To set how softly a pneumatic piston stops, a fitter turns this part from outside with a 3 mm screwdriver and so throttles the trapped air. It lies in a radial pocket; from the cylinder's axis outward, there is the edge of a 1.5 mm seat hole at 7.5 mm, an M4 x 0.5 thread from 8.5 to 14.1 mm, a 7.5 mm counterbore from 14.1 to 14.6 mm, a 7.6 mm sealing bore from 14.6 to 17.6 mm, and a circlip for an 8 mm bore whose inner face at 18 mm must catch the part. Air at up to 12 bar pushes it outward, it must seal in every position, and 6,000 a year are needed.

Fine control comes from a slim cone, 1 to 2.4 mm over 2.7 mm, working in the seat's edge. One turn lifts it 0.5 mm and opens about 0.6 mm².

At 10.5 mm long, the needle has 0.96 mm of travel between seat and circlip, nearly two turns. The 7.4 mm head is wide enough for the circlip to catch all round; at 12 bar the air pushes with 1.2 × 45 = 54 N.

A groove in the head, 6 mm at its root, takes a 6 x 1 O-ring. The 7.6 mm bore squeezes it by 20 %, and it stays in that bore over the whole travel.

Free-cutting brass is turned and threaded in one chucking. A relief ends the thread under the head, and a 1 mm slot is milled last.

The part in build123d (millimetres):

```python
"""Cushion needle. z = 0 at its tip, 6.54 mm from the cylinder's axis when shut; +z points outward."""

from build123d import *

SMALL_EDGE = 0.3
NEEDLE_D = 4
NEEDLE_L = 10.5
NEEDLE_TIP_D, NEEDLE_STEM_D, NEEDLE_CONE_L = 1, 2.4, 2.7
NEEDLE_RELIEF_D, NEEDLE_RELIEF_W = 3.3, 1.3
NEEDLE_HEAD_D, NEEDLE_HEAD_Z = 7.4, 8  # the circlip catches the head all round
NEEDLE_GROOVE_D = 6
NEEDLE_GROOVE_Z = 8.5
NEEDLE_GROOVE_W = 1.3
NEEDLE_SLOT_L, NEEDLE_SLOT_W, NEEDLE_SLOT_DEPTH = 4, 1, 1.2  # for a 3 mm screwdriver
POCKET_D = 8


def half_section(*corners):
    """Half of a round piece's section, from (diameter, z) corners."""
    with BuildSketch(Plane.XZ) as half:
        with BuildLine():
            Polyline(*[(d / 2, z) for d, z in corners], close=True)
        make_face()
    return half.sketch


def band(inner_d, outer_d, z, width):
    """The section of a groove or recess that starts at z."""
    return half_section((inner_d, z), (outer_d, z), (outer_d, z + width), (inner_d, z + width))


def rims(part, d, *levels):
    """The circular edges of diameter d at these heights."""
    return [e for e in part.edges().filter_by(GeomType.CIRCLE) if abs(2 * e.radius - d) < 0.01 and any(abs(e.arc_center.Z - z) < 0.01 for z in levels)]


with BuildPart() as needle:
    revolve(half_section((0, 0), (NEEDLE_TIP_D, 0), (NEEDLE_STEM_D, NEEDLE_CONE_L), (NEEDLE_D, NEEDLE_CONE_L), (NEEDLE_D, NEEDLE_HEAD_Z),
                         (NEEDLE_HEAD_D, NEEDLE_HEAD_Z), (NEEDLE_HEAD_D, NEEDLE_L), (0, NEEDLE_L)), Axis.Z)
    chamfer(rims(needle, NEEDLE_D, NEEDLE_CONE_L), SMALL_EDGE)
    revolve(band(NEEDLE_RELIEF_D, POCKET_D, NEEDLE_HEAD_Z - NEEDLE_RELIEF_W, NEEDLE_RELIEF_W), Axis.Z, mode=Mode.SUBTRACT)
    revolve(band(NEEDLE_GROOVE_D, POCKET_D, NEEDLE_GROOVE_Z, NEEDLE_GROOVE_W), Axis.Z, mode=Mode.SUBTRACT)
    with BuildSketch(Plane.XY.offset(NEEDLE_L)):
        SlotOverall(NEEDLE_SLOT_L, NEEDLE_SLOT_W)
    extrude(amount=-NEEDLE_SLOT_DEPTH, mode=Mode.SUBTRACT)

result = needle.part
```
